A trailer jack needs a caster wheel at least 130 mm across and 45 mm wide, for paving and packed gravel. It turns on a fixed steel sleeve 20 mm in diameter and 61 mm long. The fork's legs are 61 mm apart within 19 mm of the axle's centre and 59 mm apart beyond that, and the crown's nearest edge is nearly 84 mm from the centre. The wheel carries 4,450 N while it stands or is pushed at walking pace, sometimes with a stone under one side of the tread. Sun, rain and grit are normal. The maker's moulded walls may not exceed 5.5 mm, or they come out with voids. Sixty thousand are needed a year, at a low price.

Moulding in one piece is the cheap way at this volume, but the wall limit rules out a heavy rim. I use a 5.3 mm rim in black PA6-GF30, which is much stronger than polypropylene, and support it with ribs.

The wheel is 152 mm across and 50 mm wide. A 3.5 mm web stands in the middle, with twelve ribs on each side. They reach 23.5 mm from its middle, all the way from hub to rim. The far side's ribs stand between the near side's, so the rim's unsupported spans don't line up. The mould parts round the middle of the tread, and every wall has draft toward its own side.

The hub is 60 mm long, so the clamped sleeve leaves it 1 mm of end play. Its bore is reamed straight to 20.3 mm, and the pressure on the sleeve is 4,450 / (20 × 60) = 3.7 MPa. A stone under one side of the tread is the hardest case, and it sets the ribs. With six on each side, only 15 mm high between gussets at hub and rim, I estimate that the rim may crack from 2,900 N, which falls short of the full load by 1,550 N. Twelve at full height cut the rim's free spans from 70.5 to 33.5 mm. Taken as a beam between ribs, the rim is stressed in proportion to its span, so the same estimate rises to 2,900 × 70.5 / 33.5 = 6,100 N. That sum covers the rim alone, so the first mouldings must carry 4,450 N on a stone under one edge of the tread before the wheel is released.

The part in CadQuery (millimetres):

```python
"""Wheel."""

import cadquery as cq

WHEEL_R, WHEEL_W, HUB_L, WHEEL_DRAFT = 76, 50, 60, 0.25
RIM_T, HUB_R = 5.3, 14.5
RIBS, RIB_T, RIB_H = 12, 3.5, 23.5  # ribs on each side; height from the middle of the web
WEB_T = 3.5
WEB_FILLET = 0.8
HUB_BORE = 20.3


def rounded(corners):
    """An outline from corners (x, y, radius)."""
    points = [c[:2] for c in corners]
    outline = cq.Sketch().polygon(points + points[:1])
    for x, y, radius in corners:
        if radius:
            outline = outline.reset().vertices(cq.selectors.NearestToPointSelector((x, y, 0))).fillet(radius)
    return outline.reset()


def wheel_body():
    half, inner = WHEEL_W / 2, WHEEL_R - RIM_T
    ribs = (
        cq.Workplane("XY")
        .polarArray(HUB_R / 2, 0, 360, RIBS)
        .rect(WHEEL_R, RIB_T, centered=(False, True))
        .extrude(half, taper=0.6)
    )
    # the ribs keep their full height from hub to rim
    ring = cq.Workplane("XY").circle(inner + 1).circle(HUB_R - 1).extrude(RIB_H)
    wheel = (
        cq.Workplane("XZ")
        .placeSketch(rounded([(0, 0, 0), (WHEEL_R, 0, 0), (WHEEL_R - WHEEL_DRAFT, half, 1.5), (inner + WHEEL_DRAFT, half, 0),
                              (inner, WEB_T / 2, WEB_FILLET), (HUB_R + WHEEL_DRAFT, WEB_T / 2, WEB_FILLET),
                              (HUB_R, HUB_L / 2, 1), (0, HUB_L / 2, 0)]))
        .revolve(360, (0, 0, 0), (0, 1, 0))
        .union(ribs.intersect(ring))
    )
    # the far side's ribs stand between the near side's
    far_side = wheel.rotate((0, 0, 0), (0, 0, 1), 180 / RIBS).rotate((0, 0, 0), (1, 0, 0), 180)
    return wheel.union(far_side)


result = wheel_body().faces(">Z").workplane(origin=(0, 0, 0)).hole(HUB_BORE)
```
